Moving jaw of a clamp for painted tower steel, drawn along a screw that runs beside the work. Datum: the screw's axis is y, the gripping face is y = 0, and the work lies toward -y.
- Screw: bronze, 7/8-6 stub Acme, 22.2 mm over its crests, with a plain shank of the same diameter near the fixed jaw. Between shank and thread is a relief, 19 mm across: with the jaws closed, the full diameter is missing from y = -9.1 to -1.9.
- Channel round the screw: 32 mm wide, open toward +x from x = 16.
- Room along the screw: 26.5 mm beyond the gripping face with the jaws closed; at most 36 mm behind it.
- Grip centre: x = 33. The fixed jaw reaches x = 49 and is 48 mm wide.
- A 1/2-13 set screw, 25.4 mm long, must pierce paint at the grip centre.
- Force there: 4.1 kN from the main screw, 9.8 kN from the set screw.
- The jaw must stay square and slide freely under load.
- Needed: 3,000 a year.

The 33 mm offset is the problem: 9.8 kN tips the jaw with 323 N m. A short nut would cock and jam, so this one is a 30 mm tube, 59 mm long, from y = -25 to 34.

Only the middle 19 mm is threaded. A plain land at each end, bored 22.35 mm, rides on the screw's crests. The lands are 43.5 mm apart, so each takes 9.8 × 33/43.5 = 7.4 kN. Over the upper land's 12 mm that would be about 28 MPa on a plain shank, and is 70 MPa on the thread's crests. Chambers beside the thread hold grease. The tube has 1 mm on each side in the channel, whose edges stop the jaw from turning.

The lower land is longer, 17 mm, because it crosses the screw's relief. On steel about 15 mm thick the relief takes 7.2 mm of it. Of a land 11 mm long, only 3.8 mm would be left to ride on crests, 43 mm from the other land, and take 9.8 × 33/43 = 7.5 kN: about 220 MPa, while A356-T6 yields near 200 MPa. Carried on to y = -7, the land keeps at least 9.8 mm in contact. These lie 40 mm from the other land and take 9.8 × 33/40 = 8.1 kN, about 90 MPa. A 5 mm chamber is left beside the thread, as at the other end, and the thread runs out in it.

The wedge is 42 mm wide and 26 mm high at its back, and falls to 5 mm at its nose. Bending is greatest in the neck that joins it to the tube through the channel's opening, 29 mm wide and 26 mm high: 9.8 kN at 17 mm gives about 51 MPa. Its face has grooves 1.25 mm deep at 3 mm pitch. A spot face leaves 12 mm of depth for the set screw's thread, and the screw can stand out by 13.4 mm.

It is gravity die cast in A356-T6. Lands and thread are cut in one chucking, which keeps them in line.

The model, in CadQuery:

```python
"""Flat jaw."""

from math import radians, tan
import cadquery as cq

TEE_D, TEE_PITCH, TEE_BORE = 22.225, 25.4 / 6, 19.8  # 7/8-6 stub Acme: it carries the flat jaw's tipping moment
SET_D = 12.7
ACME_ANGLE, ROOT_PLAY, FLANK_PLAY = 29, 0.35, 0.08  # class 2G of ASME B1.5 and B1.8
DRAFT, STOCK, EDGE_R, ROOT_R = 2, 1, 1.2, 2
C_JAW_W = 57
TOOTH, TOOTH_H = 3, 1.25
FLAT_L = 117
GUIDE_X = 16
ANVIL_X = 49
CHANNEL_W = 32
END_WALL = 6
JOURNAL_HOLE = 22.35
F_JAW_H, F_JAW_W, F_JAW_TIP, F_JAW_NOSE, GUIDE_PLAY = 26, 42, 51, 5, 0.5
TUBE_D, TUBE_Y, LAND_L, NUT_Y = CHANNEL_W - 2, (-25, 34), 12, (-2, 17)
LOW_LAND_L = 18  # the lower land is longer, for it crosses the screw's relief
CHAMBER_D, FLARE_R = 23.2, TUBE_D / 2 + 0.3  # grease chambers at both ends of the thread
F_GROOVES = [19.5 + TOOTH * k for k in range(11)]
F_JAW_Y = 59.5
INSERT_L = 32
GRIP_X = ANVIL_X - INSERT_L / 2
SET_SPOT, SET_SEAT = 18, 12
TEE_THREAD = (33, FLAT_L - END_WALL - 2)


def draw_rib(corners, width, radius=EDGE_R):
    """Half a rib, drawn up from the parting."""
    rib = cq.Workplane("XY").polyline(corners).close().extrude(width / 2, taper=DRAFT)
    return rib.faces(">Z").edges().fillet(radius)


def acme_root(depth, pitch):
    """The width of a groove's floor."""
    return pitch / 2 + FLANK_PLAY - (depth + ROOT_PLAY) * tan(radians(ACME_ANGLE / 2))


def acme_groove(crest, root, pitch, start, end):
    """The turns of a right-hand Acme groove between two radii; it runs out past start and end."""
    half, lip = acme_root(abs(crest - root), pitch) / 2, crest + 0.2 * (crest - root)
    mouth = half + abs(lip - root) * tan(radians(ACME_ANGLE / 2))
    turn = (
        cq.Workplane("XZ")
        .polyline([(root, -half), (lip, -mouth), (lip, mouth), (root, half)])
        .close()
        .sweep(cq.Workplane(obj=cq.Wire.makeHelix(pitch, pitch, root)), isFrenet=True)
    )
    return [turn.translate((0, 0, end - k * pitch)) for k in range(int((end - start) / pitch + 2.5))]


def acme_nut(d, bore, pitch, start, end, screw_end):
    """The groove of a nut, in step with its screw's thread."""
    return acme_groove(bore / 2, d / 2 + ROOT_PLAY, pitch, start, end + (screw_end + pitch / 2 - end) % pitch)


def flat_jaw_casting():
    (low, high), back, face = TUBE_Y, GUIDE_X + GUIDE_PLAY, -2 * STOCK
    wedge = draw_rib(
        [(back, face), (F_JAW_TIP, face), (F_JAW_TIP, F_JAW_NOSE), (back + 3, F_JAW_H), (back, F_JAW_H)], F_JAW_W
    )
    neck = draw_rib([(0, face - 0.5), (GRIP_X, face - 0.5), (back + 4, F_JAW_H - 2), (0, high)], TUBE_D - 1)
    tube = (
        cq.Workplane("XZ", origin=(0, high + STOCK, 0))
        .circle(TUBE_D / 2)
        .extrude(high - low + 2 * STOCK)
    )
    # the tube flares into the neck
    rim = cq.Wire.makeCircle(TUBE_D / 2 - 0.8, cq.Vector(4, 0, 0), cq.Vector(0, -1, 0))
    flare = cq.Solid.extrudeLinear(rim, [], cq.Vector(-0.3, -1, 0).normalized() * 14)
    return wedge.union(neck).mirror("XY", union=True).union(tube).union(cq.Workplane(obj=flare))


def tube_bore():
    """Radius and place along the flat jaw's nut: land, chamber, thread, chamber, land."""
    (low, high), (start, end), land, chamber, bore = TUBE_Y, NUT_Y, JOURNAL_HOLE / 2, CHAMBER_D / 2, TEE_BORE / 2
    return [(chamber, low), (land, low + 1), (land, low + LOW_LAND_L), (chamber, low + LOW_LAND_L + 1), (chamber, start - 1), (bore, start + 1),
            (bore, end), (chamber, end), (chamber, high - LAND_L), (land, high - LAND_L), (land, high)]


(low, high), (start, end) = TUBE_Y, NUT_Y

# the casting, faced to the tube's length
jaw = flat_jaw_casting().intersect(
    cq.Workplane("XZ", origin=(0, high, 0)).rect(4 * F_JAW_TIP, 4 * F_JAW_TIP).extrude(high - low)
)

# the toothed face
jaw = jaw.cut(
    cq.Workplane("XY")
    .moveTo(2 * F_JAW_TIP, 0)
    .lineTo(FLARE_R + ROOT_R, 0)
    .tangentArcPoint((FLARE_R, -ROOT_R), relative=False)
    .lineTo(FLARE_R, low)
    .close()
    .revolve(360, (0, 0, 0), (0, 1, 0))
)
jaw = jaw.cut(
    cq.Workplane("XY")
    .pushPoints([(x, 0) for x in F_GROOVES])
    .polygon(4, 2 * TOOTH_H)
    .extrude(C_JAW_W, both=True)
)

# the nut
jaw = jaw.cut(
    cq.Workplane("XY")
    .polyline([(0, low), *tube_bore(), (0, high)])
    .close()
    .revolve(360, (0, 0, 0), (0, 1, 0))
)
# its groove runs out in the chambers, clear of the lands
for turn in acme_nut(TEE_D, TEE_BORE, TEE_PITCH, start + TEE_PITCH, end - TEE_PITCH, TEE_THREAD[1] - F_JAW_Y):
    jaw = jaw.cut(turn.rotate((0, 0, 0), (1, 0, 0), -90))

# the set screw's hole and its spot face
result = jaw.copyWorkplane(
    cq.Workplane("ZX", origin=(GRIP_X, SET_SEAT + F_JAW_H, 0))
).cboreHole(SET_D, SET_SPOT, F_JAW_H)
```
